- Eight a year, two to a machine, for a sea-bed trencher whose jet swords swing on fixed pins.
- The block holds the outer end of one pin to the welded frame. Datum: the pin's axis; x toward the machine's leading end, y up.
- The pin, 80 mm in diameter, is jacked up from below into the finished frame. It ends in a flat tongue, 48 mm long and 28 mm thick, its top 8 mm above the axis. Two M12 x 55 screws come up through it at x = ±22, 27 mm from where it begins.
- The swinging sword ends where the tongue begins; nothing may rub there.
- Frame members to weld to: a 28 mm bar from above at x = 0, centred 17.5 mm from where the tongue begins and leaning 17° outboard, and a 60 mm tube on the outboard side, centred at x = 96, y = −30, arriving 33° off square.
- Load: 7.5 kN downward when the ram relieves on a stone.
- The frame is welded, so expect a millimetre or two of error in height. Salt water.

The tongue has to come up from below, because the swords are jacked into a finished frame. So the block is a step: an arm over the tongue and a deep pad beside it for the tube. I mill it from 50 mm 6061 plate.

The arm's underside is 10 mm above the axis, which leaves 2 mm over the tongue for shims that take up the frame's error. The arm is 26 mm thick, and the screws get 25 mm of thread in it. The bar lands on top at x = 0, midway between the screws but 27 − 17.5 = 9.5 mm nearer the sword. As it leans, it pulls with 7,500 / cos 17° = 7,840 N, and 7,840 / 616 = 13 MPa. The offset bends its foot with 7,500 × 9.5 = 71,000 N·mm, which adds 71,000 / 2,155 = 33 MPa if the tube takes none of it. That makes 46 MPa, of the 110 at which welded 6061 yields.

The screws stand in the middle of the block's 50 mm, so its inboard face is 27 − 25 = 2 mm clear of where the tongue begins. The bar's slanted foot is 29.3 mm long and leaves only 0.9 mm of the block's top on that side, too little for a fillet weld. So I ask the bar's designer to bevel its foot there at 45°, 6 mm in from the edge, which gives the weld 0.9 + 6 = 6.9 mm of the block's top. The weld is dressed flush with the block's face, so that the sword can't rub on it.

The pad runs from x = 52 to 140 and down to y = −70. The slanted tube covers about 71 mm of that length, so some 8 mm is left at each side for the weld. The step clears the round of the pin by 12 mm.

The threads are tapped after welding, spotted through the tongue itself.

CAD program (build123d, mm):

```python
"""Pivot block. Takes a pivot pin's tongue from below, on a shim."""

from build123d import *

WELD_ROOM = 2  # left between a welded seat and what is fitted to it, and filled with shims where it bears
TONGUE_UP = 8
TONGUE_BOLTS = 44
BLOCK_T, BLOCK_FRONT, BLOCK_STEP, BLOCK_BACK, BLOCK_UP, BLOCK_DOWN = 50, 40, 52, 140, 36, 70
Y = Vector(0, 1, 0)
Z = Vector(0, 0, 1)


def at(origin, z=Z, x=None):
    """A place by its origin and the ways of its z and x."""
    return Location(Plane(origin, x_dir=x, z_dir=z))


BLOCK_HOLES = [at((side * TONGUE_BOLTS / 2, BLOCK_UP, 0), Y) for side in (1, -1)]

seat = TONGUE_UP + WELD_ROOM
with BuildPart() as part:
    with BuildSketch() as side:
        Polygon((-BLOCK_FRONT, seat), (BLOCK_STEP, seat), (BLOCK_STEP, -BLOCK_DOWN), (BLOCK_BACK, -BLOCK_DOWN), (BLOCK_BACK, BLOCK_UP),
            (-BLOCK_FRONT, BLOCK_UP), align=None)
        fillet(side.vertices().filter_by(lambda v: v.X > 0), 10)
        fillet(side.vertices().group_by(Axis.X)[0].sort_by(Axis.Y)[-1], 8)
    extrude(amount=BLOCK_T / 2, both=True)
    with Locations(*BLOCK_HOLES):
        Hole(12 / 2, BLOCK_UP)

result = part.part
```
